- Carries a tape head's fine stage up and down, ±4.6 mm, in a tape drive.
- Datum: deck top z 0, main shaft x 0, y 0; carriage at mid-travel.
- Shafts: 4 mm, main (0, 0) and second (−13, −21.5). Their 6.5 mm heads begin at z 28.8.
- M3 x 0.5 lead screw at (−11.5, 1). The stepper's body, 15 across, reaches z 7 and its boss ends at z 7.9.
- A spring, 5 outside, presses down round the second shaft, from z 14.8.
- Two flat leaf springs, 11 wide, are glued on at x −14, y −12.5: one below z 7.5, one above z 20. Each has 1.6 mm holes at y −15.5 and −9.5.
- A 6 x 3 magnet is glued on at (−4.5, −12.5), its underside at z 12.5.
- A reel's rim passes at x −19.5.
- It must neither jam nor turn. Warm, dry air; 10,000 a year.

The shape ties five interfaces together, so I mould it, in PPS-GF40, which stays stiff and true when warm. All of it but the thread releases from one parting plane at z 12.5, most of it with draft.

The lead screw pushes 11.5 mm beside the main shaft, which tends to tilt the carriage. The bush is therefore as long as the travel allows: 19.4 mm, from z 4.8 to 24.2. The screw would jam it only at a friction of 19.4 / (2 x 11.5) = 0.84. On the way down, though, the spring has to push the carriage after the screw, or it lags by the thread's play until the screw pulls it. The spring pushes 25.1 mm beside the main shaft, and can't move it from a friction of 19.4 / (2 x 25.1) = 0.39. Dry PPS-GF40 on steel can come near that, so the shafts are greased. The bush's bore is reamed to 4.03 after moulding, as 0.03 of play already lets it lean by 1.5 mm per metre.

The nut is a 6 mm long thread in the carriage itself, from z 12.5, so it meets the stepper's boss after exactly 4.6 mm.

On the second shaft a slot, 4.12 wide and 0.4 longer toward the main shaft, stops rotation without fighting over the shafts' spacing. Its boss seats the spring, which takes up the play in thread and bush.

Two posts carry the leaves, with 1.5 mm pegs that locate them while the glue cures.

The part in CadQuery (millimetres):

```python
"""Carriage. A long bush beside the nut guides it. A slot on the second shaft keeps it from turning, and a spring there takes up the play of bush and nut.

Drawn in the drive's frame: the brief's datum, on the main shaft at the deck's top, lies at (122.5, 177, 10)."""

import math

import cadquery as cq

DRIVE_H = 41.3
DECK = 10
CART_H = 21.5
SEAT = 13
TAPE_Z = SEAT + CART_H / 2
HEAD_SPRING = (5, 0.3, 14)
HEAD_Y = 164.5
HEAD_TRAVEL = 4.6
LEAF_X = (108.5, 126.5)
LEAF_GAP = 12.5
HEAD_SHAFTS = ((122.5, 177), (109.5, 155.5))
STEPPER = (111, 178)
COIL_X, SHELF, NUT_L, LEAF_PEGS, SHAFT_BORE = 118, TAPE_Z - 1.25, 6, [HEAD_Y + s * 3 for s in (-1, 1)], 4.03
SHAFT_PIN = (3.03, 4.5, 4, 28.8, 6.5, 1)
SPRING_SEAT = DECK + SHAFT_PIN[3] - HEAD_SPRING[2]


def slab(x, y, z, draft=0):
    """Extrudes a rectangle from z[0] to z[1]; with draft it narrows on the way."""
    return (
        cq.Workplane("XY", origin=(sum(x) / 2, sum(y) / 2, z[0]))
        .rect(abs(x[1] - x[0]), abs(y[1] - y[0]))
        .extrude(z[1] - z[0], taper=draft)
    )


def rounds(places, d, z, draft=0):
    return (
        cq.Workplane("XY", origin=(0, 0, z[0]))
        .pushPoints(places)
        .circle(d / 2)
        .extrude(z[1] - z[0], taper=draft)
    )


def leaf_seat(x):
    seat = cq.Workplane("XY")
    for side in (-1, 1):
        z = TAPE_Z + side * LEAF_GAP / 2
        seat = seat.union(slab((x - 2, x + 2), (HEAD_Y - 5.5, HEAD_Y + 5.5), (SHELF, z), draft=0.5))
        seat = seat.union(rounds([(x, y) for y in LEAF_PEGS], 1.5, (z, z + side)))
    return seat


bore = SHAFT_BORE
thread = 3

main, second = HEAD_SHAFTS
carriage = leaf_seat(LEAF_X[0])
for z in DECK + HEAD_TRAVEL + 0.2, DECK + SHAFT_PIN[3] - HEAD_TRAVEL:
    carriage = carriage.union(rounds([main], 7.4, (SHELF, z), draft=0.7))

carriage = (
    carriage
    .union(rounds([STEPPER], 7, (SHELF, SHELF + NUT_L), draft=0.5))
    .union(slab((STEPPER[0], main[0]), (main[1] - 1.5, main[1] + 1.5), (SHELF, SHELF + NUT_L - 0.5), draft=0.5))
    .union(slab((LEAF_X[0] - 1, LEAF_X[0] + 2), (HEAD_Y, STEPPER[1]), (SHELF, SHELF + 4.6), draft=0.5))
    .union(rounds([second], 9, (SHELF, SPRING_SEAT)))
    .union(
        slab((LEAF_X[0], COIL_X + 3.5), (HEAD_Y - 3.5, HEAD_Y + 3.5), (SHELF, SHELF - 1.6))
        .edges("|Z")
        .fillet(1)
    )
)

toward = math.degrees(math.atan2(main[1] - second[1], main[0] - second[0]))
fork_width = SHAFT_PIN[2] + 0.12
fork = (
    cq.Workplane("XY", origin=(*second, SHELF))
    .slot2D(fork_width + 0.4, fork_width, toward)
    .extrude(SPRING_SEAT - SHELF)
)

result = (
    carriage
    .cut(fork)
    .cut(rounds([main], bore, (DECK, DRIVE_H)))
    .cut(rounds([STEPPER], thread, (DECK, DRIVE_H)))
)
```
